- Holds 16 kg of fertiliser, or at least 30 litres of light seed, under a drone. It also carries the battery and the spreader. 3,000 a year.
- Datum: the aircraft's centre axis; nose at -y, z from the ground.
- Below: the spreader's throat seals against the outlet at z 184, round a 108 mm opening. A collar of 130 mm bore hangs there on four M5 screws at z 198.5.
- Above: the body's underside, z 705. Between them lies the battery on its tray, 188 mm wide, 126 mm high, y -60 to 184, with the tray's flat front end to y -122, held by M5 screws at (±48, -108), (±66, 45) and (±66, 152). It leaves rearward and needs 9 mm of lift.
- Four 20 mm legs pass at y ±72, from x ±230 at z 430 to x ±113 at z 705. Their clamps bear near x ±190, z 430, with two M5 screws each.
- Filling from above, ahead of the body, through a 108 mm opening; one M5 screw in front holds the cap's strap.
- 24 kg in all, at up to 3 g in a hard landing. Fertiliser, sun, rain.

The shape follows what surrounds it. A trough with its floor at z 566 takes the battery, which then tops out at 692 and can still be lifted over its lip. Raised shoulders beside it win back volume, though seed that lies at 30 degrees rises only into their front ends, and four grooves of 14 mm radius let the legs through. A nose, as high as the shoulders, reaches forward to the filler opening at y -224, and a round seat lifts the filler to z 650. The whole encloses about 46 litres, but not all of that fills from the nose. From a nose at z 588, seed that lies at 30 degrees would stop at about 24 litres, 6 short of the need. From z 650 it fills 4.5 litres below z 332, 17.9 from there to z 496, 5.8 up to the trough's floor and 2.7 above that: about 31, with the aircraft level. Each degree steeper costs about 0.6 litres, so seed that lies at 32 degrees would fall just short. How much fills with each seed is still to be tested, before the mould is made.

Only the seat stands above z 638, as the aerial under the rear left arm hangs down to z 645 over a shoulder. The filler cap's rear edge reaches 8 mm under the body, at z 682; it needs 18 mm of lift to leave its neck, and has 23. The cap's strap is screwed on at z 615, and its designer is asked to make it 12 mm longer. A hand reaches the battery's plug, under the body, over a shoulder between leg and cap, where the gap is 67 mm high.

The flanks fall to the neck at 47 degrees or steeper, so granules run down by themselves.

A closed, hollow shape of this size at 3,000 a year suits rotational moulding, whose mould is cheap. HDPE resists fertiliser and, in a UV-stabilised grade, the sun. The wall is 3 mm, too thin for threads, so pins in the mould form 19 blind bosses. Knurled M5 inserts are melted into them, and no screw opens a leak. The bosses are 14.3 mm across and flare into the wall.

Outlet and filler openings are cut in a jig after moulding.

CAD program (build123d, mm):

```python
"""Hopper."""

import functools
import math
from build123d import *

DRAFT = 1  # degrees, on moulded walls
SKID_X = 405
SKID_Z = 18
LEG_Y, SPLAY = 72, 23
MOUNT_STATION = 478
MOUNT_SCREWS = [(-48, -16), (-48, 16)]
HOPPER_WALL = 3
HOPPER_PLAN = [(193, 156), (193, -143), (66, -270)]  # centres of the corners on the +x side
HOPPER_ROWS = [(184, 0.002, 63.4), (204, 0.002, 63.9), (330, 0.3, 76), (495, 1, 35), (638, 1, 31)]
TROUGH_W, TROUGH_Z, NOSE_Z, TROUGH_FRONT = 206, 566, 650, -138  # NOSE_Z: the filler's seat, from which seed that lies at 30 degrees fills 30 litres
GROOVE_R = 14
OPENING_D, FILLER_Y = 108, -224
FILLER_SEAT_D = 133.5  # leaves a flat for the neck's 126 mm flange
INSERT_D = 7.9
INSERT_HOLE_L = 10
INSERT_HOLE_END = 2
INSERT_BOSS_D, INSERT_BOSS_L, INSERT_FLARE = INSERT_D + 6.4, INSERT_HOLE_L + 3.2, 0.9
TETHER_Z = 615
TRAY_SCREWS = [(side * x, y) for side in (-1, 1) for x, y in ((48, -108), (66, 45), (66, 152))]
COLLAR_SCREW_Z = 198.5
COLLAR_SCREW_ANGLES = (45, 135, 225, 315)


def tan(degrees):
    return math.tan(math.radians(degrees))


def polar(radius, degrees):
    return radius * math.cos(math.radians(degrees)), radius * math.sin(math.radians(degrees))


def post(places, z0, z1, d, lean=DRAFT, mode=Mode.ADD):
    """Round bosses or holes in the part being built, d across at z0 and narrowing toward z1."""
    high, feet = abs(z1 - z0), [Plane((x, y, z0), z_dir=(0, 0, z1 - z0)) for x, y in places]
    add([Solid.make_cone(d / 2, d / 2 - high * tan(lean), high, foot) if lean else Solid.make_cylinder(d / 2, high, foot) for foot in feet], mode=mode)


def bore(places, z0, z1, d, lean=0):
    post(places, z0, z1, d, lean, Mode.SUBTRACT)


def turned(points, axis=Axis.Z, mode=Mode.ADD):
    """Revolves an outline of (radius, z) about Z, or of (x, radius) about X."""
    with BuildSketch(Plane.XZ) as outline:
        Polygon(*points, align=None)
    revolve(outline.sketch, axis, mode=mode)


def at_height(shape, z):
    return [edge for edge in shape.edges() if all(abs((edge @ t).Z - z) < 0.01 for t in (0, 0.5, 1))]


LEGS = [(turn, y) for turn in (0, 180) for y in (-LEG_Y, LEG_Y)]


def leg_place(turn=0, y=0.0):
    """Z runs up the leg from the skid's axis, X points outward."""
    return Rot(0, 0, turn) * Pos(SKID_X, y, SKID_Z) * Rot(0, -SPLAY, 0)


def hopper_slope():
    """The hopper's +x flank below its widest line: the origin is where the legs' plane crosses it, X runs uphill, Z points into the hopper."""
    (x0, z0), (x1, z1) = [(HOPPER_PLAN[0][0] * size + corner, z) for z, size, corner in HOPPER_ROWS[2:4]]
    run = (x1 - x0) / (z1 - z0)
    z = (SKID_X + SKID_Z * tan(SPLAY) - x0 + z0 * run) / (run + tan(SPLAY))
    return Plane((x0 + (z - z0) * run, 0, z), x_dir=(run, 0, 1), z_dir=(-1, 0, run))


def hopper_groove(inset):
    """The way that a leg takes through the shoulder, round the leg's axis."""
    r = GROOVE_R + inset
    x, y = polar(r, 95)
    with BuildPart() as groove:
        with BuildSketch(Plane.XY.offset(MOUNT_STATION - 40)):
            with BuildLine():
                ThreePointArc((x, y), (-r, 0), (x, -y))
                Polyline((x, -y), (120, -y - (120 - x) * tan(5)), (120, y + (120 - x) * tan(5)), (x, y))
            make_face()
        extrude(amount=300)
    return groove.part


def nose_front():
    """Where the cap's tether is screwed on; Z points out of the hopper."""
    (z0, _, r0), (z1, _, r1) = HOPPER_ROWS[3:]
    run = (r0 - r1) / (z1 - z0)
    return Plane((0, HOPPER_PLAN[2][1] - r0 + (TETHER_Z - z0) * run, TETHER_Z), x_dir=(1, 0, 0), z_dir=(0, -1, run))


def mount_insert_places():
    return [Rot(0, 0, turn) * Pos(0, leg, 0) * hopper_slope().location * Pos(x, y) * Rot(180, 0, 0) for turn, leg in LEGS for x, y in MOUNT_SCREWS]


OUTLET_SLOPE = (HOPPER_ROWS[1][2] - HOPPER_ROWS[0][2]) / (HOPPER_ROWS[1][0] - HOPPER_ROWS[0][0])
OUTLET_R = HOPPER_ROWS[0][2] + OUTLET_SLOPE * (COLLAR_SCREW_Z - HOPPER_ROWS[0][0]) + HOPPER_ROWS[0][1] * sum(HOPPER_PLAN[0]) / math.sqrt(2)  # at the collar's screws


def round_outlet(radius):
    """Places for the collar's screws; Z points out of the hopper."""
    return [Rot(0, 0, angle) * Plane((OUTLET_R, 0, COLLAR_SCREW_Z), x_dir=(0, 1, 0), z_dir=(1, 0, -OUTLET_SLOPE)).offset(radius - OUTLET_R).location for angle in COLLAR_SCREW_ANGLES]


def insert_places():
    return mount_insert_places() + [Pos(x, y, TROUGH_Z) for x, y in TRAY_SCREWS] + round_outlet(OUTLET_R) + [nose_front().location]


@functools.cache
def hopper_body(inset=0.0):
    """The hopper as a solid; with inset, the room inside its wall."""
    bottom, top = HOPPER_ROWS[0][0] + inset, HOPPER_ROWS[-1][0] - inset
    plan = HOPPER_PLAN + [(-x, y) for x, y in HOPPER_PLAN[::-1]]
    heights = [bottom, HOPPER_ROWS[1][0] + inset * 0.25, HOPPER_ROWS[2][0] + inset * 0.65, HOPPER_ROWS[3][0] + inset * 0.33, top]
    with BuildPart() as trough:
        with BuildSketch(Plane.YZ):
            Polygon((-400, NOSE_Z - inset), (TROUGH_FRONT - 12 - inset * 0.87, NOSE_Z - inset), (TROUGH_FRONT - inset * 0.87, TROUGH_Z - inset), (300, TROUGH_Z - inset), (300, 700), (-400, 700), align=None)
        extrude(amount=200, both=True)
        with BuildSketch(Plane.XZ):
            half = TROUGH_W / 2 + inset
            Polygon((-half + 2, TROUGH_Z - 20), (half - 2, TROUGH_Z - 20), (half + 12, 695), (-half - 12, 695), align=None)
        extrude(amount=500, both=True, mode=Mode.INTERSECT)
        fillet([e for e in trough.edges().filter_by(Axis.X) if abs(e.center().Y - TROUGH_FRONT) < 30], 10)
        fillet([e for e in trough.edges() if e.center().Z < NOSE_Z + 1 and abs(e.center().X) > 50 and abs(e.center().Y + 50) < 340], 6 + inset)
    with BuildPart() as hopper:
        for z, (_, size, corner) in zip(heights, HOPPER_ROWS):
            with BuildSketch(Plane.XY.offset(z)):
                Polygon(*[(x * size, y * size) for x, y in plan[::-1]], align=None)
                offset(amount=corner - inset)
        loft(ruled=True)
        fillet(at_height(hopper.part, heights[3]), 24 - inset)
        fillet(at_height(hopper.part, bottom), 6 - inset)
        add(trough.part, mode=Mode.SUBTRACT)
        fillet({*hopper.edges(Select.NEW), *at_height(hopper.part, top)}, 10 - inset)
        add([leg_place(*leg) * hopper_groove(inset) for leg in LEGS], mode=Mode.SUBTRACT)
        fillet(hopper.edges(Select.NEW), 6 - inset)
        post([(0, FILLER_Y)], top - 5, NOSE_Z - inset, FILLER_SEAT_D - 2 * inset)  # lifts the filler above the shoulders
        fillet(at_height(hopper.part, NOSE_Z - inset), 3.5 - inset)
    return hopper.part


def insert_hole():
    """Deeper than its insert, with room for the melt."""
    with BuildPart() as hole:
        post([(0, 0)], 1, -INSERT_HOLE_L, INSERT_D, 0)
        fillet(at_height(hole.part, -INSERT_HOLE_L), INSERT_HOLE_END)
    return hole.part


def insert_boss():
    """What the powder lays over a pin; it flares into the wall."""
    r, end = INSERT_BOSS_D / 2, -INSERT_BOSS_L
    with BuildPart() as boss:
        turned([(0, -HOPPER_WALL / 2), (r + INSERT_FLARE, -HOPPER_WALL / 2), (r + INSERT_FLARE, -HOPPER_WALL), (r, -HOPPER_WALL - 2.2), (r, end), (0, end)])
        fillet(at_height(boss.part, end), INSERT_HOLE_END + HOPPER_WALL)
    return boss.part


def neck_fill():
    """In the neck, the powder also fills the tight corners beside and under a boss."""
    with BuildPart() as fill:
        post([(0, -0.5)], 0.4 - HOPPER_WALL, -2 * HOPPER_WALL, INSERT_BOSS_D + 3.4, 40)
        split(bisect_by=Plane.XZ.offset(-5), keep=Keep.TOP)
    return fill.part


boss, corner, pocket = insert_boss(), neck_fill(), insert_hole()
with BuildPart() as hopper:
    add(hopper_body())
    add(hopper_body(HOPPER_WALL), mode=Mode.SUBTRACT)
    add([place * boss for place in insert_places()])
    add([place * corner for place in round_outlet(OUTLET_R)])
    bore([(0, 0)], HOPPER_ROWS[0][0] - 1, HOPPER_ROWS[0][0] + 5, OPENING_D)
    bore([(0, FILLER_Y)], NOSE_Z + 1, NOSE_Z - 5, OPENING_D)
    add([place * pocket for place in insert_places()], mode=Mode.SUBTRACT)

result = hopper.part
```
